Design the plate that joins a bought swivel caster to the suspension arm above it on a small indoor carrier. The caster's top plate is 76 x 62 mm and 3 mm thick, with four 6.6 mm holes at 60 mm across and 46 mm along the carrier. The arm is 25.4 mm wide and runs along the carrier, with its middle 23.3 mm outboard of the caster's swivel axis. It comes with two 6.6 mm through-holes on that middle line, 34 mm ahead of and behind the axis, for screws from above. In a hard stop the caster pushes up with 300 N. A fixed bracket stands 41 mm outboard of the axis and must not be touched. Each carrier has a left and a right caster, so 400 plates are needed a year.

Caster and arm are not in line, so the plate has to carry a tilt of 300 N x 23.3 mm = 7 N m. A flat plate does this without any bracket. I choose 9.53 mm aluminium, 76 x 84 mm: across its two arm holes the stress is only about 6 MPa.

The threads set the thickness. All six holes are tapped M6 right through, and 9 mm of engagement is one and a half diameters, which suits aluminium. Caster screws enter from below and arm screws from above, so there are no nuts to hold.

The width matches the caster's top plate and stays 3 mm clear of the bracket. The length of 84 mm leaves 5 mm of metal beyond the arm's threads.

The outline is laser cut and the holes are then tapped. Turned half round in plan, the same plate fits the other side.

The part in OpenSCAD (millimetres):

```openscad
// Caster shoe. Under the arm's nose, about the caster's axis. Turned round, it serves the other side.

$fn = 96;

SIDES = [-1, 1];
ARM_X1 = 226;
ARM_T = 25.4;
ARM_X = ARM_X1 - ARM_T / 2;
SHOE_T = 9.53;
SHOE_W = 76;
SHOE_L = 84;
SHOE_SCREW = 34;
SHOE_R = 6;
CASTER_X = 190;
CASTER_HOLES = [60, 46];

// The corners of a rectangle of holes.
function four(at, half) =
    [for (i = SIDES, j = SIDES) [at[0] + i * half[0], at[1] + j * half[1]]];

SHOE_TAPS = concat(
    four([0, 0], CASTER_HOLES / 2),
    [for (j = SIDES) [ARM_X - CASTER_X, j * SHOE_SCREW]]
);

module shoe() {
    linear_extrude(height = SHOE_T)
        difference() {
            offset(r = SHOE_R)
                square([SHOE_W - 2 * SHOE_R, SHOE_L - 2 * SHOE_R], center = true);
            for (p = SHOE_TAPS)
                translate(p)
                    circle(r = 3);  // M6
        }
}

shoe();
```
